Each wound tooth of a 380 V motor needs an insulating piece at either end of the steel stack, to carry the wire round the end of the tooth. With the stack's end face as zero height and radii from the shaft axis, the tooth is 16 mm wide and runs from 55.6 to 72.4 mm; the yoke behind it has a 5 x 3 mm slot at 75.5 mm. Paper liners beside the tooth stand 3 mm proud. The coil is thirty turns of 1.9 mm wire at 2.02 mm pitch, eight in the first layer, wound under tension, and the wire's start must leave past the outer side. A flat circuit board will rest on the piece, no higher than 16 mm. The winding runs at about 115 °C. Output is 480,000 pieces a year.

Glass-filled PA6 stays stiff under the winding's tension at 115 °C, and 480,000 pieces a year call for injection moulding. The mould parts on the face that lies on the stack.

A saddle as wide as the tooth stands 5 mm high: 3 mm to clear the liners, then a 2 mm radius that leads the wire over the edge. Two cheeks, 16.8 mm apart, hold the eight turns of the first layer, which take 16.2 mm. The inner cheek is 27 mm wide and 11.5 mm high. The outer one is 36 mm wide and 14.5 mm high, so the board rests on it, clear of the turns.

Notches on both sides of the outer cheek let the wire's start out, so one moulding serves both ends of the stack. A tapered peg, 3 mm long, enters the yoke and locates the piece until the coil traps it. The saddle is cored from below, which leaves walls of about 2 mm.

CAD program (build123d, mm):

```python
"""Tooth insulator. Sits on the end of a tooth, inside the liners' proud ends: a saddle for the turns between two cheeks, and a peg in the yoke."""

from build123d import *

TOOTH_W = 16
SHOE_ROOT = 55.6
SLOT_FLOOR = 72.4
PEG_AT, PEG_L, PEG_W, PEG_H = 75.5, 5, 3, 3
LINER_T = 0.25
LINER_PROUD = 3
SADDLE_R, INSULATOR_WALL = 2, 1.8
SADDLE_H = LINER_PROUD + SADDLE_R
INNER_CHEEK, OUTER_CHEEK = (1.4, 27, 11.5), (1.8, 36, 14.5)  # thickness, width, height
WIRE_PITCH = 2.02
FIRST_ROW, FIRST_LAYER = SLOT_FLOOR - LINER_T - WIRE_PITCH / 2 - 0.04, TOOTH_W / 2 + LINER_T + WIRE_PITCH / 2 + 0.04
COIL_START = (FIRST_ROW + WIRE_PITCH + 0.1, FIRST_LAYER)
CHEEKS = [(SHOE_ROOT - INNER_CHEEK[0] / 2, *INNER_CHEEK), (SLOT_FLOOR + OUTER_CHEEK[0] / 2, *OUTER_CHEEK)]
PEG_FOOT = (PEG_L + 1, PEG_W + 5)

with BuildPart() as insulator:
    with BuildSketch(Plane.YZ.offset(CHEEKS[0][0])) as saddle:
        Rectangle(TOOTH_W, SADDLE_H, align=(Align.CENTER, Align.MIN))
        fillet(saddle.vertices().group_by(Axis.Y)[-1], SADDLE_R)
    extrude(amount=CHEEKS[1][0] - CHEEKS[0][0])
    for x, thick, width, height in CHEEKS:
        with BuildSketch():
            with Locations((x, 0)):
                RectangleRounded(thick, width, 0.5)
        extrude(amount=height, taper=0.6)
    with BuildSketch(Plane.XY.offset(OUTER_CHEEK[2])):  # notches for the start of the wire
        with Locations((CHEEKS[1][0], COIL_START[1]), (CHEEKS[1][0], -COIL_START[1])):
            Rectangle(OUTER_CHEEK[0] + 1, WIRE_PITCH + 0.5)
    extrude(amount=LINER_PROUD - OUTER_CHEEK[2], taper=0.6, mode=Mode.SUBTRACT)
    with BuildSketch():
        with Locations((PEG_AT, 0)):
            RectangleRounded(*PEG_FOOT, 1)
    extrude(amount=INSULATOR_WALL, taper=1)
    with BuildSketch():
        with Locations((PEG_AT, 0)):
            SlotOverall(PEG_L - 0.1, PEG_W - 0.1)
    extrude(amount=-PEG_H, taper=2)
    with BuildSketch():  # cores the saddle out
        with Locations(((SHOE_ROOT + SLOT_FLOOR) / 2, 0)):
            RectangleRounded(SLOT_FLOOR - SHOE_ROOT - 1, TOOTH_W - 2 * INSULATOR_WALL - 0.4, 1.5)
    extrude(amount=SADDLE_H - INSULATOR_WALL, taper=3, mode=Mode.SUBTRACT)

result = insulator.part
```
